The two halves of a toy robot's head meet in a seam over the top, and a trim piece must close the slot left there and bring the toy to its full height of 300 mm above the floor. The slot is 8.1 mm across by 6.1 mm fore and aft, centred on the head's vertical axis, in a skin 1.8 mm thick; the skin is a dome that stands 297.8 mm high on the axis, 295 mm high at 21.5 mm to each side, 16.5 mm ahead and 15 mm behind, and 291 mm high at 29.5, 22 and 20.5 mm. Only a child's fingers load it, indoors, but it must not turn or come loose; 100,000 are needed a year.

It is trim with one locating job, so an ABS moulding glued to the head's rear half will do. The stem is 8 by 6 mm, 0.05 mm a side smaller than the slot, and being oblong it can't turn. It reaches down to 295.6 mm, just past the inside of the skin.

The visible part is 28 mm long and 16 mm wide, narrowing to 13 mm at the rear. Its underside follows the dome at 0.05 mm, so no dark gap shows round the edge. The top is a shallow arc of 48 mm radius that peaks at 299.9 mm.

A solid stem under the top would sink as it cools. I core it out from below to walls of 1.4 mm, which leaves 1.9 mm above the hollow. The flanks lean 2° so that the piece leaves the mould upward. Two short grooves mark the front of the top.

CAD program (FreeCAD, mm):

```python
"""Crown. Y runs up the head's vertical axis from the floor, X to the robot's left, Z ahead."""

import math
import FreeCAD as App
import Part
from FreeCAD import Vector

DRAFT = 1
SKIN_DRAFT = 2.5  # of sculpted shells, at the seam
FIT = 0.05  # a side, between pieces that are set in each other
SECTIONS = 18  # of a sculpted shell


def centred(*rows):
    """Rows (place, half width, ...) of a body that is symmetric across."""
    return tuple((at, -half, half, *rest) for at, half, *rest in rows)


HEAD = centred((232, 7, 6, 6, 0.2, 0.1), (232.8, 19, 17, 15, 0.3, 0.1), (235, 28, 25, 21, 0.4, 0.2), (239, 33.5, 29, 25, 0.5, 0.3), (247, 38, 31, 28, 0.65, 0.4),
               (257, 39.5, 31, 30, 0.75, 0.4), (266, 39.5, 30, 30.5, 0.75, 0.4), (277, 38.5, 28, 29, 0.7, 0.4), (285, 35.5, 25.5, 25.5, 0.6, 0.35), (291, 29.5, 22, 20.5, 0.45, 0.3),
               (295, 21.5, 16.5, 15, 0.3, 0.2), (297.2, 11.5, 9, 8, 0.2, 0.1), (297.8, 3, 2.5, 2.5, 0.2, 0.1))
CROWN = (8, 12, -16)  # half width, front, back
CROWN_TOP = 300
CROWN_STEM = (4, 3)
CROWN_SEAT = 295.6


def tan(degrees):
    return math.tan(math.radians(degrees))


def outline(points, radius=0, grow=0.0):
    """Closed wire through corners (x, y) or (x, y, radius), set off to the outside by grow."""
    spots = [Vector(p[0], p[1], 0) for p in points]
    sense = math.copysign(1, sum(a.cross(b).z for a, b in zip(spots, spots[1:] + spots[:1])))
    corners = []
    for k, spot in enumerate(spots):
        come, go = (spot - spots[k - 1]).normalize(), (spots[(k + 1) % len(spots)] - spot).normalize()
        out = Vector(come.y + go.y, -come.x - go.x, 0) * (sense / (1 + come.dot(go)))
        turn, r = math.atan2(come.cross(go).z, come.dot(go)), points[k][2] if len(points[k]) > 2 else radius
        r = max(r + grow * sense * math.copysign(1, turn), 0) if r else 0
        at, run = spot + out * grow, r * math.tan(abs(turn) / 2)
        middle = at + (go - come).normalize() * (r * (1 / math.cos(turn / 2) - 1)) if r else None
        corners.append((at - come * run, middle, at + go * run))
    edges = []
    for k, (start, middle, end) in enumerate(corners):
        if middle is not None:
            edges.append(Part.Arc(start, middle, end).toShape())
        following = corners[(k + 1) % len(corners)][0]
        if (following - end).Length > 1e-5:
            edges.append(Part.LineSegment(end, following).toShape())
    return Part.Wire(edges)


def oblong(x0, x1, y0, y1):
    return [(x0, y0), (x1, y0), (x1, y1), (x0, y1)]


def prism(points, z0, z1, radius=0, draft=0.0):
    """The outline as it stands at z0, drawn out to z1; draft narrows it on the way."""
    start = outline(points, radius).translated(Vector(0, 0, z0))
    if not draft:
        return Part.Face(start).extrude(Vector(0, 0, z1 - z0))
    end = outline(points, radius, -abs(z1 - z0) * tan(draft)).translated(Vector(0, 0, z1))
    return Part.makeLoft([start, end], True, True)


def far_side(side):
    """All that lies beyond the seam."""
    return Part.makeBox(900, 900, 200, Vector(-450, -450, -200 if side > 0 else 0))


def eased(rows, count):
    """Rows at even steps, on curves that pass through the given ones and never overshoot them."""
    steps = [math.hypot(b[0] - a[0], max(abs(v - u) for u, v in zip(a[1:4], b[1:4]))) for a, b in zip(rows, rows[1:])]
    rates = [[(v - u) / h for u, v in zip(a, b)] for a, b, h in zip(rows, rows[1:], steps)]
    slopes = [rates[0], *([2 * p * q / (p + q) if p * q > 0 else 0 for p, q in zip(a, b)] for a, b in zip(rates, rates[1:])), rates[-1]]
    out = []
    for i in range(count):
        s, k = i * sum(steps) / (count - 1), 0
        while k < len(steps) - 1 and s > steps[k]:
            s, k = s - steps[k], k + 1
        t, h = s / steps[k], steps[k]
        out.append([(1 + 2 * t) * (1 - t) ** 2 * a + t * (1 - t) ** 2 * h * p + t * t * (3 - 2 * t) * b + t * t * (t - 1) * h * q for a, b, p, q in zip(rows[k], rows[k + 1], slopes[k], slopes[k + 1])])
    return out


def set_in(rows, inset):
    """The rows of the surface that lies inset under the given one."""
    lines = []
    for column, way in ((1, -1), (2, 1), (3, 1)):
        ahead = [Vector(b[0] - a[0], b[column] - a[column], 0).normalize() for a, b in zip(rows[:1] + rows, rows[1:] + rows[-1:])]
        lines.append([(row[0] + inset * way * d.y, row[column] - inset * way * d.x) for row, d in zip(rows, ahead)])

    def value_at(line, at):
        k = min(max(sum(p[0] <= at for p in line), 1), len(line) - 1)
        (t0, v0), (t1, v1) = line[k - 1:k + 1]
        return v0 + (v1 - v0) * min(max((at - t0) / (t1 - t0), 0), 1)

    return [(at, value_at(lines[0], at), value_at(lines[1], at), high, *row[4:]) for (at, high), row in zip(lines[2], rows)]


def arch(full, past):
    """Poles of a half section of unit size, from an ellipse (0) to nearly square (1), run on past the seam."""
    right = [r + (s - r) * full for r, s in zip((1, 1 + 0.45j, 0.77 + 0.9j, 0.29 + 1.2j), (1, 1 + 1.015j, 1 + 1.015j, 1 + 1.015j))]
    poles = right + [-complex(p).conjugate() for p in reversed(right)]
    for t in (1 + past, (1 + 2 * past) / (1 + past)):
        longer = []
        while poles:
            longer.append(poles[0])
            poles = [p + (q - p) * t for p, q in zip(poles, poles[1:])]
        poles = longer[::-1]
    return poles


def bezier(poles):
    curve = Part.BezierCurve()
    curve.setPoles(poles)
    return curve.toShape()


def skin(rows, side, inset=0.0):
    """A smooth body through rows (Y, X from, X to, height above the seam, below it, fullness above, below): the half on that side."""
    rows = [(*r[:3], r[3 + (side < 0)], r[5 + (side < 0)]) for r in rows]
    fine = eased(rows, 4 * SECTIONS + 1)
    wires = []
    for y, a, b, high, full in (set_in(fine, inset) if inset else fine)[::4]:
        half, lean = (b - a) / 2, high * tan(SKIN_DRAFT)
        poles = [Vector((a + b) / 2 + p.real * (half - lean * p.imag), y, side * high * p.imag) for p in arch(full, 0.02 + 0.004 * inset)]
        back = [poles[-1], Vector((a + b) / 2, y, -side * (half + 2 * inset + 4)), poles[0]]
        wires.append(Part.Wire([bezier(poles), bezier(back)]))
    return Part.makeLoft(wires, True, False, False, 8)


def across(points, x0, x1, radius=0, draft=0.0):
    """A prism along X with corners (Y, Z)."""
    return prism(points, x0, x1, radius, draft).rotated(Vector(0, 0, 0), Vector(1, 1, 1), 120)


def upright(points, y0, y1, radius=0, draft=0.0):
    """A prism along Y with an outline in (X, -Z)."""
    return prism(points, y0, y1, radius, draft).rotated(Vector(0, 0, 0), Vector(1, 0, 0), -90)


def scalp(inset):
    return [skin(HEAD, side, inset).cut(far_side(side)) for side in (1, -1)]


half, front, back = CROWN
x, z = CROWN_STEM
plan = [(-half, -front, 1.5), (half, -front, 1.5), (half - 1.5, -back, 3), (1.5 - half, -back, 3)]
top = [(CROWN_TOP + 1.1, 0, 48), (CROWN_TOP - 1.2, front + 0.5), (CROWN_TOP + 3, front + 0.5), (CROWN_TOP + 3, back - 0.5), (CROWN_TOP - 3.6, back - 0.5)]

crown = upright(plan, CROWN_SEAT - 3, CROWN_TOP + 1, draft=2)
crown = crown.cut([across(top, -half - 1, half + 1), *scalp(-FIT)])
crown = crown.cut([upright(oblong(way * 4.3 - 0.6, way * 4.3 + 0.6, -front - 1, -4), CROWN_TOP + 1, CROWN_TOP - 1.5, draft=3) for way in (-1, 1)])
crown = crown.fuse(upright(oblong(-x, x, -z, z), CROWN_SEAT, CROWN_TOP - 1, 1)).removeSplitter()
crown = crown.cut(upright(oblong(1.4 - x, x - 1.4, 1.4 - z, z - 1.4), CROWN_SEAT - 1, CROWN_TOP - 2, 0.5, DRAFT))

result = crown.removeSplitter()
Part.show(result)
```
